A large grinder stands in a many-sided coolant tray. This part is the low upright wall round one side of it. It keeps coolant in and carries the splash walls above.

Datum: x and y from the chuck's axis, heights from the shop floor.

- The outer face follows (2546, 710), (1300, 1956), (−1950, 1956), (−2780, 1126) and (−2780, 710).
- Both ends meet flat, upright iron faces of the machine at y = 710. They must not foul it, and must leave a gap that sealant can close.
- It stands on a floor plate whose top is at 0. The rim above has its underside at 325.
- The splash walls on the rim weigh about 0.7 t.
- A coolant pipe, 48.3 mm in diameter, passes square through the first run, 1,350 mm from its first corner, at height 150.
- Constantly wet with coolant and grit.
- Three a year.

The wall has to be tight along some 6.6 m and turn three corners of 45 degrees. I make it from one S235 plate, laser-cut and bent, because separate runs would add three upright seams that can leak. The blank is long, but each bend line is only 325 mm, the wall's height.

The plate is 10 mm thick. The walls above press on it with 7,000 N over 6,585 × 10 mm, about 0.1 MPa, so strength does not decide. The thickness suits the long welds to floor and rim. The bends have an inside radius of 16 mm.

The last end meets its iron face squarely and stops 3 mm short. The first end arrives at 45 degrees and is cut square, so its inner corner leads. I stop its outer face 10 mm short, which leaves the inner corner about 2.9 mm clear. A bent plate of this length needs such gaps: the blank may be 1 mm out and each of the three bends 0.5 mm, 2.5 mm in all, so an end drawn only 0.5 mm short could foul its iron face by 2 mm. Sealant still closes both gaps.

The pipe's hole is 49.5 mm. The pipe is supplied to ±0.5 mm and may measure 48.8 mm, 0.1 mm too large to enter a closer hole of 48.7 mm. The weld round the pipe closes the play. The wall is painted after welding.

CAD program (CadQuery, mm):

```python
"""Far pan wall."""

from math import dist, sqrt
import cadquery as cq

NOSE_X = -2780
BED_HALF = 710
RIM_Z = 350
TRAY_HALF = 1956
FAR_END, FAR_REAR, FAR_FRONT, FAR_NOSE = (2546, BED_HALF), (1300, TRAY_HALF), (-1950, TRAY_HALF), (NOSE_X, 1126)
PAN_T = 10
RIM_T = 25
PAN_BEND_R = 16
STANDPIPE_S = 1350
STANDPIPE_Z = 150
PIPE_D = 48.3
WALL_H = RIM_Z - RIM_T


def inset(path, d):
    """The path moved to its left by d."""
    normals = [((p[1] - q[1]) / dist(p, q), (q[0] - p[0]) / dist(p, q)) for p, q in zip(path, path[1:])]
    moved = []
    for p, a, b in zip(path, normals[:1] + normals, normals + normals[-1:]):
        k = d / (1 + a[0] * b[0] + a[1] * b[1])
        moved.append((p[0] + k * (a[0] + b[0]), p[1] + k * (a[1] + b[1])))
    return moved


# The rear wall runs at 45 degrees, so its end steps back equally in x and y
outer = [(FAR_END[0] - 10, BED_HALF + 10), FAR_REAR, FAR_FRONT, FAR_NOSE, (NOSE_X, BED_HALF + 3)]
inner = inset(outer, PAN_T)

wall = cq.Workplane("XY").polyline(outer + inner[::-1]).close().extrude(WALL_H)

# Bends
for path, r in ((outer, PAN_BEND_R + PAN_T), (inner, PAN_BEND_R)):
    for x, y in path[1:-1]:
        wall = wall.edges(cq.selectors.NearestToPointSelector((x, y, WALL_H / 2))).fillet(r)

# Standpipe hole, square to the rear wall; the pipe may be 0.5 over its size
step = STANDPIPE_S / sqrt(2)
standpipe = cq.Plane(
    origin=(FAR_END[0] - step, FAR_END[1] + step, STANDPIPE_Z),
    xDir=(-1, 1, 0),
    normal=(-1, -1, 0),
)
wall = wall.cut(cq.Workplane(standpipe).circle((PIPE_D + 1.2) / 2).extrude(PAN_T))

result = wall
```
